We need the front end of a servo motor: it bolts the motor to the machine and holds the front bearing. Datum is the mounting face on the shaft axis, z positive toward the shaft end.

- Machine: 95 j6 pilot in a recess 3 deep, four 10 mm holes on a 115 circle at 45°. Keep within 110 square.
- A pulley seats at z = +3.2 and must run clear.
- Bearing 6204 (47 outside, 14 wide), front face at −2.2, held both ways with under 0.05 of end play.
- Stator housing: front face at −10.2, bore 87, M4 threads at (±45, ±26).
- Potted winding: from −12.3 between diameters 52.6 and 81.4, and from −14.2 out to 87.
- Rotor: 48.4 diameter from −19; a 27 mm shaft collar reaches forward to the bearing.

The bearing carries 635 N radially, and peak torque is 13.5 N m. Parts reach about 120 °C in dusty air. 6,000 a year.

Ribs, pockets and a bearing hub in one piece, 6,000 times a year, call for a die casting in A380. I leave 0.4 mm on the faces that are turned; in the bearing seat, draft makes that 0.25 a side at the mouth and 0.95 at the bottom.

The plate is 98.3 square. The bearing enters from the front against a shoulder of 41 bore; a circlip groove in front, with room for a picked shim, keeps its end play under 0.05. Because aluminium grows away from the steel ring when hot, an O-ring groove in the seat keeps the ring from creeping.

The hub's inner end is 51 across, so it fits into the winding's 52.6 bore, and it stops at −18.2, 0.8 short of the rotor. Four pockets between hub and pilot ring leave ribs 6.5 wide at the foot and a floor 3.8 thick, which keeps the casting's walls even.

The M4 heads sit in edge notches with floors at −6, so they stay behind the mounting face. A 3.6 mm spigot with its own O-ring groove centres and seals the stator housing. The pilot stands 2.7 high, 0.5 below the pulley.

The model, in FreeCAD:

```python
"""Front flange."""

import math
import FreeCAD as App
import Part
from FreeCAD import Vector

STOCK = 0.4  # left on the casting where it is machined; draft adds to it or takes from it
LEAD_IN = 0.5
SLIP_FIT = 0.04  # off the diameter of a spigot
CLEARANCE = {3: 3.4, 4: 4.5}
FLANGE_W, FLANGE_T, FLANGE_R, FLANGE_DRAFT = 98.3, 10.2, 6, 1.2
PILOT_D, PILOT_H = 95, 2.7
MOUNT_CIRCLE, MOUNT_HOLE = 115, 10
FLANGE_SCREW = (45, 26)
NOTCH_R, NOTCH_FLOOR, NOTCH_FROM, NOTCH_TO = 4, 6, 16, 31.5
POCKET_D, POCKET_FLOOR, FRONT_HUB_D, FLANGE_RIB_W, FLANGE_RIB_TOP = 86, 6.8, 57, 6.5, 0.5
FLANGE_WALL, BOLT_SEAT_D, CORNER_CORE_W, CORNER_CORE_DEPTH = 3.2, 16, 39, 7.5
INNER_HUB_D, FRONT_SHOULDER_D, FRONT_SHOULDER_T = 51, 41, 2  # the hub stays as cast, and reaches into the bore of the resin
FRONT_SPIGOT_L, FRONT_SPIGOT_BORE = 3.6, 82
EJECTOR_D, EJECTOR_DEPTH, EJECTOR_AT, MOUNT_EDGE = 4.5, 0.2, (32.8, 38.7), 0.5  # two ejector marks on each rib
SEAL_GROOVE_W = 1.4
SEAL_GROOVE_DEPTH = 0.78
SEAL_GROOVE_AT = 1.1
FRONT_BEARING = (20, 47, 14, 28.6)
FRONT_BEARING_AT = 2.2  # behind the flange face
BORE_CLIP_T, BORE_CLIP_GROOVE, BORE_CLIP_SLOT = 1.75, 49.5, 1.85  # DIN 472, 47
SHIM_T = 0.3
CREEP_CORD, CREEP_SQUEEZE, CREEP_GROOVE_W, CREEP_AT = 1.5, 0.3, 2, 5  # an O-ring in the seat grips the outer ring when the aluminium is hot
FRONT_BORE = 87
BORE_CLIP_AT = FRONT_BEARING_AT - SHIM_T - BORE_CLIP_T  # its front face, and its groove's
FRONT_SEAT_END = FRONT_BEARING_AT + FRONT_BEARING[2]

ORIGIN, AXIS_Z = Vector(0, 0, 0), Vector(0, 0, 1)


def polar(radius, angle):
    return radius * math.cos(math.radians(angle)), radius * math.sin(math.radians(angle))


def four(x, y):
    return [(x, y), (-x, y), (-x, -y), (x, -y)]


FLANGE_SCREWS = four(*FLANGE_SCREW)
MOUNT_HOLES = four(*polar(MOUNT_CIRCLE / 2, 45))


def path(corners):
    """The edges through corners (x, y) or (x, y, radius)."""
    points = [Vector(c[0], c[1], 0) for c in corners]
    edges, last = [], points[0]
    for i in range(1, len(points) - 1):
        point = points[i]
        if len(corners[i]) > 2:
            radius = corners[i][2]
            back = (points[i - 1] - point).normalize()
            on = (points[i + 1] - point).normalize()
            half = back.getAngle(on) / 2
            start = point + back * (radius / math.tan(half))
            end = point + on * (radius / math.tan(half))
            middle = point + (back + on).normalize() * (radius / math.sin(half) - radius)
            edges.append(Part.LineSegment(last, start).toShape())
            edges.append(Part.Arc(start, middle, end).toShape())
            last = end
        else:
            edges.append(Part.LineSegment(last, point).toShape())
            last = point
    edges.append(Part.LineSegment(last, points[-1]).toShape())
    return edges


def section(corners):
    """Half the section of a round piece, through corners (radius, z)."""
    face = Part.Face(Part.Wire(path([*corners, corners[0]])))
    return face.rotated(ORIGIN, Vector(1, 0, 0), 90)


def around(core, distance):
    """A closed line at a distance around a core: anticlockwise, its corners, each with the centre of the arc that follows, or None."""
    sides = []
    for (start, centre), (end, _) in zip(core, core[1:] + core[:1]):
        out = (end - start).cross(AXIS_Z).normalize()
        if centre is None:
            a, b = start + out * distance, end + out * distance
            curve = Part.LineSegment(a, b)
        else:
            way = math.copysign(1, (start + end - centre * 2).dot(out))
            radius = (start - centre).Length + way * distance
            a = centre + (start - centre).normalize() * radius
            b = centre + (end - centre).normalize() * radius
            curve = Part.Arc(a, centre + out * (way * radius), b)
        sides.append((a, b, end, curve))
    edges = []
    for (_, b, corner, curve), following in zip(sides, sides[1:] + sides[:1]):
        a = following[0]
        middle = corner + (b + a - corner * 2).normalize() * distance
        edges += [curve.toShape(), Part.Arc(b, middle, a).toShape()]
    return Part.Wire(edges)


def drafted(outline, start, end, draft):
    """A solid between two heights, whose outline grows by the draft."""
    grow = abs(end - start) * math.tan(math.radians(draft))
    wires = [outline(0).translated(Vector(0, 0, start)), outline(grow).translated(Vector(0, 0, end))]
    return Part.makeLoft(wires, True, True)


def fillet_level(shape, z, radius):
    """Round all edges that lie at height z."""
    return shape.makeFillet(radius, [e for e in shape.Edges if abs(e.CenterOfMass.z - z) < 0.001])


def spigot_profile(diameter, length, root, way):
    """A spigot with an O-ring groove, from its root outward: (radius, z)."""
    r, floor = (diameter - SLIP_FIT) / 2, diameter / 2 - SEAL_GROOVE_DEPTH
    steps = [(r, 0), (r, SEAL_GROOVE_AT), (floor, SEAL_GROOVE_AT), (floor, SEAL_GROOVE_AT + SEAL_GROOVE_W), (r, SEAL_GROOVE_AT + SEAL_GROOVE_W), (r, length - LEAD_IN), (r - LEAD_IN, length)]
    return [(radius, root + way * z) for radius, z in steps]


def creep_groove(bearing, face):
    """The O-ring's groove in a bearing's seat, behind the bearing's front face: its floor's radius and its two walls."""
    return bearing[1] / 2 + CREEP_CORD - CREEP_SQUEEZE, (face - CREEP_AT + CREEP_GROOVE_W / 2, face - CREEP_AT - CREEP_GROOVE_W / 2)


def groove(floor, walls):
    return Part.makeCylinder(floor, walls[0] - walls[1], Vector(0, 0, walls[1]))


def plate_outline(grow):
    half = FLANGE_W / 2 - FLANGE_R
    return around([(Vector(x, y, 0), None) for x, y in four(half, half)], FLANGE_R + grow)


def notch_outline(grow):
    """The edge notch in which a flange screw lies."""
    centre, edge = Vector(FLANGE_SCREW[0], FLANGE_SCREW[1], 0), FLANGE_W / 2
    reach = NOTCH_R + grow
    sides = []
    for angle, corner, end, radius in (
        (205, Vector(edge - 0.8, NOTCH_FROM + 1, 0), Vector(edge + 1, NOTCH_FROM - 4, 0), 4),
        (105, Vector(edge - 0.9, NOTCH_TO - 0.3, 0), Vector(edge + 1, NOTCH_TO + 4, 0), 2.5),
    ):
        start = centre + Vector(*polar(NOTCH_R, angle), 0)
        back, on = (start - corner).normalize(), (end - corner).normalize()
        shift = (back + on).normalize() * (grow / math.sin(back.getAngle(on) / 2))
        corner, end = corner + shift, end + shift
        # The side ends where it meets the arc around the screw
        foot = corner + back * (centre - corner).dot(back)
        rest = math.sqrt(reach**2 - (foot - centre).Length ** 2)
        start = foot + back * math.copysign(rest, (start - centre).dot(back))
        sides.append([(start.x, start.y), (corner.x, corner.y, radius - grow), (end.x, end.y)])
    lower, upper = sides
    edges = path(lower + upper[::-1])
    wrap = Part.Arc(Vector(*upper[0], 0), centre + Vector(*polar(reach, 155), 0), Vector(*lower[0], 0))
    return Part.Wire(edges + [wrap.toShape()])


def corner_core_outline(grow):
    """The floor of a pocket in the back of the plate, between the spigot, the bolt's seat and the screw's."""
    radius = 1
    right, top = CORNER_CORE_W - radius, FLANGE_W / 2 - FLANGE_WALL - radius
    ring = POCKET_D / 2 + FLANGE_WALL + radius
    seat = BOLT_SEAT_D / 2 + radius
    screw = NOTCH_R + FLANGE_WALL + radius
    (bx, by), (sx, sy) = MOUNT_HOLES[0], FLANGE_SCREW
    away = math.hypot(sx, sy)
    angle = math.atan2(sy, sx) + math.acos((ring**2 + away**2 - screw**2) / (2 * ring * away))
    core = [
        (Vector(math.sqrt(ring**2 - top**2), top, 0), ORIGIN),
        (Vector(*polar(ring, math.degrees(angle)), 0), Vector(sx, sy, 0)),
        (Vector(right, sy + math.sqrt(screw**2 - (sx - right) ** 2), 0), None),
        (Vector(right, by - math.sqrt(seat**2 - (bx - right) ** 2), 0), Vector(bx, by, 0)),
        (Vector(bx - math.sqrt(seat**2 - (top - by) ** 2), top, 0), None),
    ]
    return around(core, radius + grow)


def pocket_outline(grow):
    """The floor of a pocket between two ribs."""
    radius = 2.5
    inner, outer = FRONT_HUB_D / 2 + 0.5 + radius, POCKET_D / 2 - 0.5 - radius
    rib = FLANGE_RIB_W / 2 + radius
    a, b = (45 - math.degrees(math.asin(rib / r)) for r in (inner, outer))
    core = [
        (Vector(*polar(inner, -a), 0), None),
        (Vector(*polar(outer, -b), 0), ORIGIN),
        (Vector(*polar(outer, b), 0), None),
        (Vector(*polar(inner, a), 0), ORIGIN),
    ]
    return around(core, radius + grow)


def cut_die_parts(body):
    """Cut what the die leaves free in the front and the back of the plate."""
    # Four pockets between hub and pilot ring, and a groove that lowers the ribs between them
    inner, outer = FRONT_HUB_D / 2, POCKET_D / 2
    ribs = section([(inner - 0.7, PILOT_H), (inner - 0.5, FLANGE_RIB_TOP, 0.5), (outer + 0.5, FLANGE_RIB_TOP, 0.5), (outer + 0.7, PILOT_H)])
    body = body.cut(ribs.revolve(ORIGIN, AXIS_Z, 360))
    pocket = drafted(pocket_outline, -POCKET_FLOOR, FLANGE_RIB_TOP + 0.5, 3)
    pocket = fillet_level(pocket, -POCKET_FLOOR, 1.5)
    body = body.cut([pocket.rotated(ORIGIN, AXIS_Z, 90 * k) for k in range(4)])
    body = body.cut([
        Part.makeCone(EJECTOR_D / 2, EJECTOR_D / 2 + 0.05, 2 * EJECTOR_DEPTH, Vector(*polar(r, 45 + 90 * k), FLANGE_RIB_TOP - EJECTOR_DEPTH))
        for r in EJECTOR_AT for k in range(4)
    ])
    back = -FLANGE_T - STOCK
    corner = drafted(corner_core_outline, back + CORNER_CORE_DEPTH, back, 3)
    corner = fillet_level(corner, back + CORNER_CORE_DEPTH, 0.8)
    notch = drafted(notch_outline, -NOTCH_FLOOR, PILOT_H, 2)
    for tool in (corner, notch):
        pair = [tool, tool.mirror(ORIGIN, Vector(0, 1, 0))]
        body = body.cut(pair + [t.mirror(ORIGIN, Vector(1, 0, 0)) for t in pair])
    return body


seat, shoulder, far = FRONT_BEARING[1] / 2, FRONT_SHOULDER_D / 2, FLANGE_W
back, hub_end = -FLANGE_T - STOCK, -FRONT_SEAT_END - FRONT_SHOULDER_T
spigot_end = -FLANGE_T - FRONT_SPIGOT_L

# The plate, cast with its stock and faced on both sides
plate = drafted(plate_outline, back, STOCK, -FLANGE_DRAFT)
plate = fillet_level(plate, STOCK, 1.2)
plate = plate.common(Part.makeBox(2 * far, 2 * far, FLANGE_T, Vector(-far, -far, -FLANGE_T)))

round_part = section([
    # Mounting face and pilot, 95 j6
    (0, PILOT_H),
    (PILOT_D / 2 - LEAD_IN, PILOT_H),
    (PILOT_D / 2, PILOT_H - LEAD_IN),
    (PILOT_D / 2, -FLANGE_T / 2),
    # Back face and spigot
    ((FRONT_BORE - SLIP_FIT) / 2, -FLANGE_T / 2),
    *spigot_profile(FRONT_BORE, FRONT_SPIGOT_L, -FLANGE_T, -1),
    (FRONT_SPIGOT_BORE / 2 + 0.3, spigot_end),
    (FRONT_SPIGOT_BORE / 2, back, 1),
    (INNER_HUB_D / 2 + 0.3, back, 1),
    (INNER_HUB_D / 2, hub_end),
    (0, hub_end),
]).revolve(ORIGIN, AXIS_Z, 360)
flange = cut_die_parts(plate.fuse(round_part).removeSplitter())

# Seat for the 6204, H7, with the grooves for circlip and O-ring
bore = section([(0, PILOT_H), (seat + LEAD_IN, PILOT_H), (seat, PILOT_H - LEAD_IN), (seat, -FRONT_SEAT_END, 0.4), (shoulder, -FRONT_SEAT_END), (shoulder, -far), (0, -far)])
flange = flange.cut(bore.revolve(ORIGIN, AXIS_Z, 360))
flange = flange.cut(groove(BORE_CLIP_GROOVE / 2, (-BORE_CLIP_AT, -BORE_CLIP_AT - BORE_CLIP_SLOT)))
flange = flange.cut(groove(*creep_groove(FRONT_BEARING, -FRONT_BEARING_AT)))
for x, y in MOUNT_HOLES:
    flange = flange.cut(Part.makeCylinder(MOUNT_HOLE / 2, FLANGE_T + 1, Vector(x, y, -FLANGE_T - 1)))
    flange = flange.cut(Part.makeCone(MOUNT_HOLE / 2, MOUNT_HOLE / 2 + MOUNT_EDGE, MOUNT_EDGE, Vector(x, y, -MOUNT_EDGE)))
for x, y in FLANGE_SCREWS:
    flange = flange.cut(Part.makeCylinder(CLEARANCE[4] / 2, FLANGE_T + 1, Vector(x, y, -FLANGE_T - 1)))

result = flange.removeSplitter()
Part.show(result)
```
